- Body of a breaker's trip solenoid. A magnet holds the armature up; on a pulse, a 56 N spring throws it down. The body leads the flux and stops the armature.
- Datum: top of the steel deck it stands on, up positive.
- Deck: 4 mm thick, thread M20 x 1. The solenoid is screwed in from above.
- Armature: 16 mm in diameter, with an 11 mm pocket in its upper part. With its shim, its underside travels from −1 to −4.5 mm.
- Push rod: 5 mm, leaves downward.
- Bobbin: 28.6 mm in diameter, from 3 to 33 mm. An iron cap, 29.06 mm in diameter and 3 mm thick, is pressed in above it.
- Neighbouring solenoid: 32 mm in diameter, 33 mm away.
- 4,000 a year.

The armature drops below the deck's surface, so the threaded nose has to be hollow and closed at its end. I turn nose and can from one piece of free-cutting steel: at 4,000 a year a deep stepped cup with a thread isn't worth a forming tool, and there is no joint for the flux to cross.

The nose is 6 mm long. A bore of 16.25 mm guides the armature down to −4.5 mm, where a floor of 1.5 mm stops it. A hole of 5.2 mm lets the rod through. Next to the shoulder the thread is relieved to 18.6 mm over 1.3 mm, so the can seats flat on the deck.

Above, the bore is 29 mm for bobbin and cap, and the outside 32 mm, 1 mm clear of the neighbour. The wall has π × 30.5 × 1.5 = 144 mm² and the 3 mm floor about 153 mm² round the armature. The armature itself has only 106 mm² at its pocket, so the can doesn't limit the flux. It is zinc plated.

The model, in CadQuery:

```python
"""Trip can."""

import cadquery as cq

CAN_D = 32
CAN_H = 36
CAN_WALL = 1.5
CAN_FLOOR = 3
CORE_D = 16
COIL_BORE = CORE_D + 0.25
CAN_BORE = CAN_D - 2 * CAN_WALL
TRIP_NOSE = (20, -6)
TRIP_RELIEF = (18.6, (-1.3, 0))
TRIP_FLOOR = -4.5
TRIP_BORE = 5.2
LEAD = 0.3

nose, end = TRIP_NOSE
relief, (low, high) = TRIP_RELIEF

# The turned nose, with a lead-in at its end and a groove under the can
trip_nose = (
    cq.Workplane("XY", origin=(0, 0, end))
    .circle(nose / 2)
    .extrude(-end)
    .faces("<Z")
    .chamfer(LEAD)
)
groove = (
    cq.Workplane("XY", origin=(0, 0, low))
    .circle(nose / 2 + 1)
    .circle(relief / 2)
    .extrude(high - low)
)

can = (
    cq.Workplane("XY")
    .circle(CAN_D / 2)
    .extrude(CAN_H)
    .faces(">Z")
    .chamfer(LEAD)
    .union(trip_nose.cut(groove))
)

# Stepped bore, from the open end
can = can.faces(">Z").workplane(origin=(0, 0, CAN_H)).hole(CAN_BORE, CAN_H - CAN_FLOOR)
can = can.faces(">Z").workplane(origin=(0, 0, CAN_H)).hole(COIL_BORE, CAN_H - TRIP_FLOOR)
can = can.faces(">Z").workplane(origin=(0, 0, CAN_H)).hole(TRIP_BORE)

result = can
```
